A child pulls this battery carrier out of a toy quadcopter's tail without tools, so it must protect a soft pack of 15.5 by 56 by 12 mm that can swell by 1 mm, and lock by itself when pushed in. Datum: the middle plane, the rails it slides on, and the tail's outer face, with lengths running forward. The bay is 18.5 mm wide and 15.1 mm high; the tail wall is 0.95 mm thick with an opening 18.46 mm wide; a stop stands at 71.35 mm, and the pack lies from 13.9 to 69.9 mm. The pack's contact block, 65.3 to 70.9 mm forward, 10.1 to 14.6 mm up, and up to 5.7 mm either side with its socket's key, must stay open to blades from above and in front. A lid closes the top at 13.8 mm, the loaded case weighs 23.5 g and may fall 1 m, and 100,000 are needed a year.

The carrier has to be a hard box and a pair of springs at once, and PP does both in one moulding. The floor is 0.8 mm thick. The side walls are 1.05 mm at the floor and 0.8 mm at the rim, and leave 13 mm of height for the 12 mm pack and its swelling. The front corners are cut off by 1.5 mm, so the case finds its way into the bay.

Behind the pack, each side wall runs on as a latch 1.8 mm thick, with a 0.9 mm barb that snaps behind the tail wall. If the whole barb has to bend in over its 10.4 mm length, the strain is 1.5 × 1.8 × 0.9/10.4² = 2.2%, which PP stands again and again.

The latches end in ribbed tabs that stick out 8 mm. Pinched, they move 1.1 mm, enough to free the barbs, and then meet a plate that also closes most of the opening. A window at the top of the nose bares the contacts.

CAD program (FreeCAD, mm):

```python
"""Battery tray. The hard case of the pack. Pinching its two ribbed tabs frees the latches.

The middle plane is x = 0, the rails' tops lie at z = 4.3 and the tail's outer face at y = 51; forward is -y."""

import math
import FreeCAD as App
import Part
from FreeCAD import Vector

SHELL = 0.95
TAIL = 51
DECK_Z = 19.4
FLIGHT_AT = (0, -7, 21.7)
PACK = (15.5, 56, 12)
PACK_FRONT = -18.9
SWELL = 1
TRAY_Z, TRAY_FLOOR, TRAY_HALF, TRAY_WALL, TRAY_BACK_WALL, TRAY_LEAD, TRAY_DRAFT = 4.3, 0.8, 9, 1.05, 1.6, 1.5, 0.52
LATCH_T, LATCH_TRAVEL, BARB, TRAY_TAB, TAB_LIP = 1.8, 1.1, 0.9, 8, 1
PACK_Z, PACK_BACK = TRAY_Z + TRAY_FLOOR, PACK_FRONT + PACK[1]
LID_Z, TRAY_NOSE, TRAY_BACK = PACK_Z + PACK[2] + SWELL, PACK_FRONT - TRAY_WALL, PACK_BACK + 0.2 + TRAY_BACK_WALL
TRAY_LEAN = (LID_Z - PACK_Z) * math.tan(math.radians(TRAY_DRAFT))
POWER_SOCKET = (11.4, 4.8, FLIGHT_AT[2] - DECK_Z)
BLOCK_X, BLOCK_Z, BLOCK_BACK, BLOCK_PLAY = (-5.6, 4.2), 14.4, -14.3, 0.4


def drafted(outline, root, tip, draft):
    """An upright prism on an anticlockwise outline, which narrows from the height root to the height tip."""
    lean, corners = abs(tip - root) * math.tan(math.radians(draft)), [Vector(x, y, 0) for x, y in outline]
    inward = [Vector(0, 0, 1).cross(b - a).normalize() for a, b in zip(corners, corners[1:] + corners[:1])]
    mitres = [(a + b) / (1 + a.dot(b)) for a, b in zip(inward[-1:] + inward, inward)]
    wires = []
    for z, e in ((root, 0), (tip, lean)):
        points = [p + m * e + Vector(0, 0, z) for p, m in zip(corners, mitres)]
        wires.append(Part.makePolygon(points + points[:1]))
    return Part.makeLoft(wires, True, True)


def rib(x0, x1, y0, y1, root, tip, draft=0.6):
    """An upright block that narrows from the height root to the height tip."""
    x0, x1, y0, y1 = *sorted((x0, x1)), *sorted((y0, y1))
    return drafted([(x0, y0), (x1, y0), (x1, y1), (x0, y1)], root, tip, draft)


def both_sides(*half):
    """A whole outline from its half at +x."""
    return [*half, *[(-x, y) for x, y in half[::-1]]]


def case_front(inset=0.0):
    """Half the nose of the battery's case, cut off at the corner as a lead-in."""
    x, y, lead = TRAY_HALF - inset, TRAY_NOSE + inset, TRAY_LEAD - 0.6 * inset
    return (x - lead, y), (x, y + lead)


def case_room(inset):
    """Plan of the room at the case's rim, less an inset."""
    wall = TRAY_WALL - TRAY_LEAN + inset
    return both_sides(*case_front(wall), (TRAY_HALF - wall, TRAY_BACK - TRAY_BACK_WALL + TRAY_LEAN - inset))


def contact_window():
    """Bares the pack's contact block at the top of the case's nose."""
    return rib(BLOCK_X[0] - BLOCK_PLAY, POWER_SOCKET[0] / 2 + BLOCK_PLAY, TRAY_NOSE - 1, BLOCK_BACK + BLOCK_PLAY, DECK_Z, BLOCK_Z - BLOCK_PLAY, 1)


edge, catch, tip, plate = TRAY_HALF, TAIL - SHELL - 0.2, TAIL + TRAY_TAB, TRAY_HALF - LATCH_T - LATCH_TRAVEL
barb = [(edge, catch - 3), (edge + BARB, catch - 0.6), (edge + BARB, catch), (edge, catch)]
grip = [(edge, tip - 5.6), (edge + 0.5, tip - 5.3), (edge + 0.5, tip - 4.7), (edge, tip - 4.2), (edge, tip - 1.7), (edge + TAB_LIP, tip - 1.4), (edge + TAB_LIP, tip - 0.4), (edge + TAB_LIP - 0.4, tip)]
latch = [*barb, *grip, (edge - 1.1, tip), (edge - LATCH_T, TAIL + 0.5), (edge - LATCH_T, TRAY_BACK + 0.6), (edge - LATCH_T - 0.6, TRAY_BACK)]
tail = [(plate, TAIL - 0.8), (plate, TAIL + 0.3)]

tray = drafted(both_sides(*case_front(), *latch, (TRAY_WALL / 2, TRAY_BACK), (TRAY_WALL / 2, TAIL - 0.8), *tail), PACK_Z, LID_Z, TRAY_DRAFT)
tray = tray.cut(drafted(case_room(0), LID_Z, PACK_Z, TRAY_DRAFT))
tray = tray.fuse(drafted(both_sides(*case_front(), (edge, TRAY_BACK), (plate, TRAY_BACK), tail[1]), PACK_Z, TRAY_Z, 35)).removeSplitter()
tray = tray.cut(contact_window())

result = tray
Part.show(result)
```
